A triangular aluminium frame under an instrument mast is drawn down by a handwheel at its centre. This part carries that pull into the frame.

- Datum: mast axis and underside of the frame's beams.
- Three welded 6061 beams, 70 high, have inner faces 133.6 mm from the axis, at 0°, 120° and 240°.
- Corner blocks between them have inner faces 245 from the axis, at 60°, 180° and 300°.
- An M12 spindle, fixed to the vehicle below, rises through the centre. The frame moves on rubber mounts around it.
- A rubber spring, 70 outside and 12 inside, presses down on this part at height 50.
- Pull: 480 N when driving, about 2,100 N when the frame is drawn onto its stops.
- Rain must not collect. Five a year.

A plate welded along all three beams spreads the pull evenly and also braces the triangle. The frame is welded 6061, so the plate is too; it is laser-cut and left bare.

Thickness: taken as a round plate of 134 mm radius, supported at its rim and loaded over the 70 mm spring, 2,100 N gives about 43 MPa at 8 mm, and roughly double at the edge of the hole. Deflection is about 0.6 mm, small beside the spring's own squeeze.

The centre hole is 24, which leaves 6 mm round the spindle when the frame rocks on its mounts. The spring still bears on a ring from 24 to 70.

The triangle's corners are cut off 225 from the axis. That leaves a gap of 20 to each block, where water runs out.

CAD program (CadQuery, mm):

```python
"""Frame web. z = 0 is its underside, 42 above the underside of the frame's beams."""

import math
import cadquery as cq

LEG_ANGLES = (180, 300, 60)
LEG_R = 290
FRAME_BEAM_W = 40
BLOCK_IN = 45
BLOCK_W = 118
FRAME_SIDE = (LEG_R - BLOCK_IN) * math.cos(math.radians(60)) + BLOCK_W / 2 * math.sin(math.radians(60))  # from the mast's axis to a beam's outer face
WEB_T = 8
WEB_HOLE = 24


def make_frame_web():
    # a triangle's corners are twice as far out as its flats
    # the corners stay open to drain
    corners = cq.Workplane("XY").polygon(3, 4 * (LEG_R - BLOCK_IN - 20)).extrude(WEB_T)
    return (
        cq.Workplane("XY")
        .polygon(3, 4 * (FRAME_SIDE - FRAME_BEAM_W))
        .extrude(WEB_T)
        .rotate((0, 0, 0), (0, 0, 1), LEG_ANGLES[0])
        .intersect(corners)
        .faces(">Z")
        .workplane(origin=(0, 0, 0))
        .hole(WEB_HOLE)
    )


result = make_frame_web()
```
